After a run, users let air into a 20-litre vacuum chamber through our pump by loosening one plug with their fingers. The pressure may rise by at most 20 mbar/s, however briskly they turn it, and two turns should give the full flow. Closed, the plug must hold vacuum against the outside air.

The port is in the pump's aluminium base. Its flat seat, 24 mm across, is zero. Below it come:

- a recess 17.4 mm across and 1.5 mm deep, for a 12 x 2 mm O-ring
- an 8.5 mm hole down to 2.5 mm
- an M8 x 1.25 thread from 2.5 to 21.5 mm, then an open 6.8 mm way into the pump

Laboratory air is 10 to 45 °C, bakeout is 80 °C, and the inner end meets solvent traces. Yearly need: 1,000.

The plug has to be its own throttle, since nobody can meter air by hand. Two 1 mm cross holes lead into a 2.5 mm bore up the shank. They pass 1.57 mm² × 0.2 L/s per mm² × 0.8 = 0.25 L/s, so 20 litres rise by 0.25 × 1,013 / 20 = 13 mbar/s. The bore has three times their area, so the holes set the flow.

They sit 3 mm below the head, in a relief between O-ring and thread. Two turns lift them 2.5 mm, into the open recess. The plug leaves its thread only after about 13 turns; taken right out, it no longer limits anything.

The O-ring rides on a 12 mm neck, away from the holes. The neck is 1.4 mm long in a 1.5 mm recess, so the head seats first and squeezes the cord by 25%.

The head is 22 mm across and 10 mm high, for fingers. It is turned and drilled from stainless 304, which needs no coating in the vacuum.

The model, in build123d:

```python
"""Vent plug."""

from build123d import *

VENT_M = 8
VENT_PITCH = 1.25
VENT_HEAD = (22, 10)
BLEED_D, BLEED_Z, BLEED_BORE, BLEED_DEEP = 1, -3, 2.5, 18  # lets 20 litres rise by under 15 mbar a second
PLUG_L = 19
PLUG_NECK, PLUG_NECK_L, PLUG_RELIEF = 12, 1.4, 3  # the O-ring rides on the neck, clear of thread and bleed hole


def plug(thread, pitch, head):
    root, end = thread - 1.6 * pitch, -PLUG_NECK_L - PLUG_RELIEF
    return ([(thread, -PLUG_L, 1), (thread, end), (root, end), (root, -PLUG_NECK_L), (PLUG_NECK, -PLUG_NECK_L), (PLUG_NECK, 0), (head[0], 0), (*head, 0.5)],
            [(0, -PLUG_L), (0, head[1])])


VENT_PLUG = plug(VENT_M, VENT_PITCH, VENT_HEAD)
DOWN = (Align.CENTER, Align.CENTER, Align.MAX)


def turned(section):
    """A section revolved about Z."""
    points = section[0] + section[1][::-1]
    with BuildPart() as part:
        with BuildSketch(Plane.XZ) as half:
            Polygon(*[(p[0] / 2, p[1]) for p in points], align=None)
            for d, z, size in (p for p in points if len(p) == 3):
                (chamfer if size > 0 else fillet)(half.vertices().sort_by_distance((d / 2, z, 0))[0], abs(size))
        revolve(axis=Axis.Z)
    return part.part


def holes(face, places, d, depth):
    """Sinks holes into the part being built, from a plane that faces out of it."""
    with Locations(face), Locations(*places):
        Cylinder(d / 2, depth, align=DOWN, mode=Mode.SUBTRACT)


def top(z):
    return Plane.XY.offset(z)


MIDDLE = [(0, 0)]

with BuildPart() as vent:
    add(turned(VENT_PLUG))
    holes(-top(-PLUG_L), MIDDLE, BLEED_BORE, BLEED_DEEP)
    holes(Plane.YZ.offset(VENT_M), [(0, BLEED_Z)], BLEED_D, 2 * VENT_M)

result = vent.part
```
